This is the moving link of a surgical robot's wrist. It bends 75° each way in a fork, pulled by two 0.7 mm ropes, and carries two jaws. It works in blood and saline.

From the wrist axis:
- It turns on a bush of 7 mm outside and 5 mm long, between two washers 5.06 mm apart.
- The ropes come from behind, one above and one below, and each ends in a barrel that needs a 2.1 mm hole. Their pulls may differ by 180 N, and the joint must give 1.25 N m at peak.
- A fixed lug 4 mm high ends 7.2 mm behind the axis. Use it to stop the link at 78°.
- The jaws turn on a 3 mm pin 16 mm ahead, at right angles to the wrist axis, and straddle the link with a gap of 5.3 mm. Each jaw's heel, 4.7 mm to the side of the pin and 4.2 mm ahead of it, should meet the link when the jaw stands 83° outward.

The tips, 59 mm ahead, carry 13 N in any direction. The four ropes that move the jaws pull the jaw pin toward the wrist with 440 N in all. Twenty a year.

Torque sets the drum: 1.25 N m / 180 N = 7 mm, so the ropes lie at 14 mm pitch diameter. The washers leave 5 mm of width. I split it with a web of 2 mm that parts the two ropes, each in a lane of 1.5 mm. One cross hole through the drum takes both barrels.

The web does two more jobs. Its rear is cut away so that its shoulders meet the fixed lug at 78° either way, and at the front it runs out into the tongue for the jaws.

Between drum and tongue the web stands alone, and the barrel hole weakens it. Taken by the link alone, a sideways 13 N at 52 mm bends 8 × 2 mm there with about 130 MPa. It is weaker still where it enters the tongue, which holds only 5.2 mm of its height: there 13 N at 50 mm bends 5.2 × 2 mm with about 190 MPa, and the 440 N of the jaw ropes add about 40 MPa.

Stainless 303 mills well, but won't do. Annealed, it may yield at 190 MPa, 40 MPa short of these 230. Passivated, it stands splashes that are wiped off, but not long soaking in saline, and at work the link stays wet. So I mill the link from cold-worked 316L implant bar, which yields at 690 MPa or more, three times these 230, and stands saline. It is passivated after milling. This steel mills more slowly, which matters little at twenty a year.

The tongue is 5.2 mm thick, with a nose of 4 mm radius round the pin. Its flanks widen toward the wrist at 9.4°, which puts them where the corners of the heels meet them at 83°.

The part in build123d (millimetres):

```python
"""Wrist link. A web with a rope drum on each side, and a tongue for the jaws. The web's shoulders meet the fixed lug behind it, and the tongue's flanks the jaws' heels. The wrist axis is x, and -y is ahead.

Milled from cold-worked 316L implant bar, and passivated."""

import functools
import math
from build123d import *

JAW_Y = 16  # wrist to jaw pin
RANGE = dict(pitch=(-60, 60), swing=(-55, 35), roll=(-90, 90), elbow=(20, 135), forearm=(-180, 180), wrist=(-75, 75), yaw=(-60, 60), grip=(0, 40), tilt=(-10, 40))
OVERRUN = 3
LEAD_IN = 0.3
PRESS = 0.02  # interference of a pin
X = Vector(1, 0, 0)
Z = Vector(0, 0, 1)


def polar(radius, angle):
    return radius * math.cos(math.radians(angle)), radius * math.sin(math.radians(angle))


def seat(point, way=Z):
    """A place on a face, with its z pointing out of the face."""
    return Location(Plane(point, z_dir=way))


ROPE = 0.7
WRIST_BUSH = 7
WRIST_PULLEY = 14
LINK_R, LINK_WEB, LINK_DRUMS, LINK_NECK, LINK_THROAT, LINK_T, LINK_NOSE = 8.6, 2, 5, 10, 9.2, 5.2, 4
WRIST_STOP, JAW_STOP = RANGE["wrist"][1] + OVERRUN, RANGE["yaw"][1] + RANGE["grip"][1] / 2 + OVERRUN
WRIST_LUG = (2.4, 4)
JAW_PIN = 3
BARREL_HOLE = 2.1
JAW_W = 4.7
JAW_HEEL = 4.2


def half_section(*points, edge=LEAD_IN, blend=None):
    """Half section (radius, height) of a turned piece, counter-clockwise; its square outside corners are chamfered, and "blend" rounds one corner."""
    corners = []
    for before, here, after in zip(points[-1:] + points[:-1], points, points[1:] + points[:1]):
        back, on = Vector(before) - Vector(here), Vector(after) - Vector(here)
        if edge and here[0] > 0 and abs(back.dot(on)) < 1e-6 and on.cross(back).Z > 0 and min(back.length, on.length) > 2.5 * edge:
            corners += [Vector(here) + back.normalized() * edge, Vector(here) + on.normalized() * edge]
        else:
            corners.append(Vector(here))
    with BuildSketch(Plane.XZ) as section:
        Polygon(*corners, align=None)
        if blend:
            fillet(corners_near(section, blend[0]), blend[1])
    return section.sketch


@functools.cache
def cutter(*points):
    with BuildPart() as tool:
        revolve(half_section((0, points[0][1]), *points, (0, points[-1][1]), edge=0), Axis.Z)
    return tool.part


def cut(places, *points):
    """A round hole at each place; points are (radius, height) from the bottom up."""
    with Locations(*places):
        add(cutter(*points), mode=Mode.SUBTRACT)


def drill(places, d, depth, above=0):
    cut(places, (d / 2, -depth), (d / 2, above))


def bore(places, d, depth):
    """A seat with its lead-in."""
    cut(places, (d / 2, -depth), (d / 2, -LEAD_IN), (d / 2 + LEAD_IN, 0))


def fan(inner, outer, angles, z=0):
    """Part of a ring, between two angles."""
    first, last = angles
    with BuildSketch(Plane.XY.offset(z)) as part:
        with BuildLine():
            for radius in (inner, outer):
                ThreePointArc(polar(radius, first), polar(radius, (first + last) / 2), polar(radius, last))
            for angle in angles:
                Line(polar(inner, angle), polar(outer, angle))
        make_face()
    return part.sketch


def both(size):
    return -size, size


def corners_near(sketch, *points):
    return [sketch.vertices().sort_by_distance((*point, 0))[0] for point in points]


lean = JAW_STOP - math.degrees(math.atan2(JAW_HEEL, JAW_W) + math.acos(LINK_NOSE / math.hypot(JAW_W, JAW_HEEL)))
x, y = polar(LINK_NOSE, lean)
flank = [(x, y - JAW_Y), (x - (JAW_Y - LINK_THROAT - y) * math.tan(math.radians(lean)), -LINK_THROAT)]
with BuildPart() as link:
    with BuildSketch(Plane.YZ):
        Circle(LINK_R)
        Rectangle(LINK_NECK, LINK_NECK, align=(Align.MAX, Align.CENTER))
        add(fan(1, 2 * LINK_R, both(WRIST_STOP)), mode=Mode.SUBTRACT)
        for turn in both(WRIST_STOP):
            Rectangle(2 * LINK_R, WRIST_LUG[1], rotation=turn, align=(Align.MIN, Align.CENTER), mode=Mode.SUBTRACT)
    extrude(amount=LINK_WEB / 2, both=True)
    Cylinder((WRIST_PULLEY - ROPE) / 2, LINK_DRUMS, rotation=(0, 90, 0))
    with BuildSketch():
        with Locations((0, -JAW_Y)):
            Circle(LINK_NOSE)
        Polygon(*flank, *[(-x, y) for x, y in reversed(flank)], align=None)
    extrude(amount=LINK_T / 2, both=True)
    bore([seat((LINK_DRUMS / 2, 0, 0), X)], WRIST_BUSH - PRESS, LINK_DRUMS)
    drill([seat((LINK_DRUMS / 2, ROPE - WRIST_PULLEY / 2, 0), X)], BARREL_HOLE, LINK_DRUMS)  # holds the barrels that are swaged on the two wrist strands
    bore([seat((0, -JAW_Y, LINK_T / 2))], JAW_PIN - PRESS, LINK_T)

result = link.part
```
